- Small connecting link in an apple gripper. It pulls a finger shut when the gripper's nut draws back.
- Runs on two 3 mm steel pins, 16 mm apart, one in the nut's crosspiece and one in the finger.
- At both ends it works inside a fork with a 5 mm gap. In the crosspiece the fork's bottom is 5.5 mm behind the pin, and in the finger 4.9 mm beyond it.
- The nut can pull 300 N at its peak, shared by three links. With the fingers wide open the link stands at 68° to the pull, which is the worst angle.
- The three links alone keep the nut from turning with its screw, whose motor gives up to 0.42 N m. Their pins in the crosspiece stand 15 mm from the screw's axis.
- It swings with every pick, without lubrication, in dust and some fruit juice.
- 30 a year.

First the load: 100 N a link at 68° becomes 100 / cos 68° = 270 N of tension. That is little for steel, so wear, play and corrosion decide more than strength.

The link is a flat bar with round ends, laser-cut from 4.76 mm stainless 304, which stands the juice. In a 5 mm fork that thickness leaves 0.12 mm a side, so the link cannot tilt, and it gives the pins a long seat: 270 / (3 x 4.76) = 19 MPa. But rolled sheet can be 0.2 mm or more off its nominal thickness, and the fork has only 0.24 mm to spare in all. So the sheet is measured before it is cut: up to 4.85 mm will do, and thicker links are ground down to 4.76 mm. The laser's burr is rubbed off both faces.

It is 7 mm wide. The end radius of 3.5 mm swings clear of the fork's bottom by 2 mm in the crosspiece and by 1.4 mm in the finger. Beside each hole stands 2 mm of metal, and the stress there is 270 / (3.97 x 4.76) = 14 MPa. The screw's torque pushes each link sideways with 420 / (3 x 15) = 9 N. Over 16 mm that adds 9 x 16 / (3.97 x 4.76² / 6) = 10 MPa of bending, which is little too.

A laser's edge is too rough to run on a pin. Both eyes are therefore drilled and reamed to 3.03 mm in one jig, which also makes the 16 mm pitch alike on all three, so the fingers close together.

The model, in build123d:

```python
"""Finger link."""

import math
from collections import namedtuple
from build123d import *

PITCH = {3: 0.5, 4: 0.7, 5: 0.8, 6: 1, 8: 1.25}  # ISO coarse threads
TAP_DRILL = {3: 2.5, 4: 3.3, 5: 4.2, 6: 5, 8: 6.8}
DRILL_POINT = 140
LINK_L = 16
LINK_W = 7
LINK_T = 4.76
PIN_D = 3
DOWN = (0, 0, -1)
Bore = namedtuple("Bore", "at along d depth kind through", defaults=("drill", False))  # kind: drill, flat, tap, ream or seat


def drilled_depth(hole):
    """How deep the drill's full diameter goes: three pitches past a blind thread, and 1.5 past a blind reamed hole."""
    past = 3 * PITCH[hole.d] if hole.kind == "tap" else 1.5 * (hole.kind == "ream")
    return hole.depth + past * (not hole.through)


def drill(holes):
    """Cuts these holes from the part that is being built."""
    cutters = []
    for hole in holes:
        plane = Plane(hole.at, z_dir=hole.along)
        cutter = Solid.make_cylinder(hole.d / 2, hole.depth, plane)
        if hole.kind in ("tap", "drill", "ream") and not hole.through:
            r, depth = {"tap": TAP_DRILL.get(hole.d), "drill": hole.d, "ream": round(hole.d - 0.2, 1)}[hole.kind] / 2, drilled_depth(hole)
            point = Solid.make_cone(r, 0, r / math.tan(math.radians(DRILL_POINT / 2)), plane.offset(depth))
            cutter = cutter.fuse(Solid.make_cylinder(r, depth, plane), point)
        cutters.append(cutter)
    add(cutters, mode=Mode.SUBTRACT)


def finger_link_holes():
    return [Bore((0, y, LINK_T / 2), DOWN, PIN_D + 0.03, LINK_T, "ream", True) for y in (0, LINK_L)]


with BuildPart() as link:
    with BuildSketch():
        with Locations((0, LINK_L / 2)):
            SlotCenterToCenter(LINK_L, LINK_W, rotation=90)
    extrude(amount=LINK_T / 2, both=True)
    drill(finger_link_holes())

result = link.part
```
